This cover closes the battery well in the underside of a household floor robot, and the owner opens it with a screwdriver. Measured from the middle of its recess, which is 104.6 x 58.6 mm with 6.3 mm corners and 2 mm deep, two holes of 9.8 mm lie 44.2 mm to either side; each is 2.4 mm deeper than the recess and ends at a pilot for a 2.9 mm screw with a head 5.5 mm wide and 2.4 mm high. The battery, 70 x 37 mm and 200 g, is centred 6.5 mm ahead of the middle, and its lower face must lie 1.5 mm above the recess's floor. Nothing may stand below the underside, rating labels included. We need 100,000 a year.

The cover must lie flush, carry the pack and take labels. I mould it in ABS as a plate of 104 x 58 x 2 mm, which leaves 0.3 mm all round.

A screw head of 2.4 mm won't sink into a 2 mm plate. Two bosses of 9.4 mm therefore rise 2.4 mm into the holes. The head lies in a 6.4 mm bore, 2.6 mm deep, so it ends 0.2 mm below the surface, with 1.8 mm of plastic under it.

Four ribs, 1.2 mm thick and 1.5 mm high, carry the battery at the height asked for. They are 35.2 mm long, so they stay under the pack, and they are thinner than the plate, which limits sink marks outside.

The label fields are sunk 0.25 mm, and 0.5 mm in the middle. All ribs and bosses point inward, so the mould opens straight and needs no slide.

The model, in build123d:

```python
"""Battery hatch, drawn in its place in the robot, whose front points to -y.

The floor is z = 0. The recess's middle lies at x = 0, y = -52.5, and the hatch's outside faces down at z = 10.
"""

from build123d import *

SIDES = (1, -1)
LEAN = 0.6  # draft unless a call gives another, degrees; all walls of this part are low and drawn straight


def both(*points):
    return [(side * x, y) for x, y in points for side in SIDES]


BELLY = 10
BIG = dict(boss=3, pilot=1.15, clear=1.6, deep=9)  # 2.9 x 9.5
HATCH_Y, HATCH_L, HATCH_W, HATCH_T = -52.5, 104, 58, 2
HATCH_SCREWS, HATCH_SEAT, HATCH_BOSS = both((44.2, HATCH_Y)), 12.6, 14.4
PACK_Y = -59
PACK_Z = 13.5
BAY_W = 19.6


def rect(x0, x1, y0, y1, r=0):
    with BuildSketch() as sketch:
        with Locations(((x0 + x1) / 2, (y0 + y1) / 2)):
            Rectangle(abs(x1 - x0), abs(y1 - y0))
        if r:
            fillet(sketch.vertices(), r)
    return sketch.sketch


def plate(half_x, half_y, at=(0, 0), r=0):
    return rect(at[0] - half_x, at[0] + half_x, at[1] - half_y, at[1] + half_y, r)


def disc(r, *centres):
    with BuildSketch() as sketch:
        with Locations(*(centres or [(0, 0)])):
            Circle(r)
    return sketch.sketch


def poly(*corners):
    """A polygon; a third number rounds that corner."""
    area = sum(a[0] * b[1] - b[0] * a[1] for a, b in zip(corners, corners[1:] + corners[:1]))
    with BuildSketch() as sketch:
        Polygon(*(c[:2] for c in (corners if area > 0 else corners[::-1])), align=None)
        for corner in corners:
            if len(corner) > 2:
                fillet(sketch.vertices().sort_by_distance((*corner[:2], 0))[0], corner[2])
    return sketch.sketch


def prism(sketches, z0, z1, lean=LEAN, on=Plane.XY, r=0):
    """Extrusions that are drawn at z0 and lean inward toward z1, where r rounds their edges."""
    solids = []
    for face in (f for s in (sketches if isinstance(sketches, list) else [sketches]) for f in s.faces()):
        solid = Solid.extrude(Pos(0, 0, z0) * face, (0, 0, z1 - z0))
        if lean:
            walls = [f for f in solid.faces() if abs(f.normal_at().Z) < 0.01]
            solid = solid.draft(walls, Plane((0, 0, z0), z_dir=(0, 0, z1 - z0)), lean)
        if r:
            solid = solid.fillet(r, solid.faces().sort_by(Axis.Z)[-1 if z1 > z0 else 0].edges())
        solids.append(on.location * solid)
    return solids


def pad(sketches, z0, z1, lean=LEAN, on=Plane.XY, r=0):
    add(prism(sketches, z0, z1, lean, on, r))


def pocket(sketches, z0, z1, lean=LEAN, on=Plane.XY, r=0):
    add(prism(sketches, z0, z1, lean, on, r), mode=Mode.SUBTRACT)


def hole(sketches, z0, z1, on=Plane.XY):
    pocket(sketches, z0, z1, 0, on)


with BuildPart() as hatch:
    pad(plate(HATCH_L / 2, HATCH_W / 2, (0, HATCH_Y), 6), BELLY, BELLY + HATCH_T, 0)
    pad(disc(4.7, *HATCH_SCREWS), BELLY + HATCH_T, HATCH_BOSS, 0)
    pad([plate(0.6, BAY_W - 2, (x, PACK_Y)) for x in (-27, -9, 9, 27)], BELLY + HATCH_T, PACK_Z, 0)
    hole(plate(36.3, 19.5, (0, HATCH_Y)), BELLY, BELLY + 0.25)  # label fields
    hole(Pos(0, HATCH_Y) * poly((30.5, 13.8), (-30.5, 13.8), (-30.5, -10.8), (-27.5, -13.8), (30.5, -13.8)), BELLY, BELLY + 0.5)
    hole(disc(3.2, *HATCH_SCREWS), BELLY, HATCH_SEAT)
    hole(disc(BIG["clear"], *HATCH_SCREWS), HATCH_SEAT, HATCH_BOSS)

result = hatch.part
```
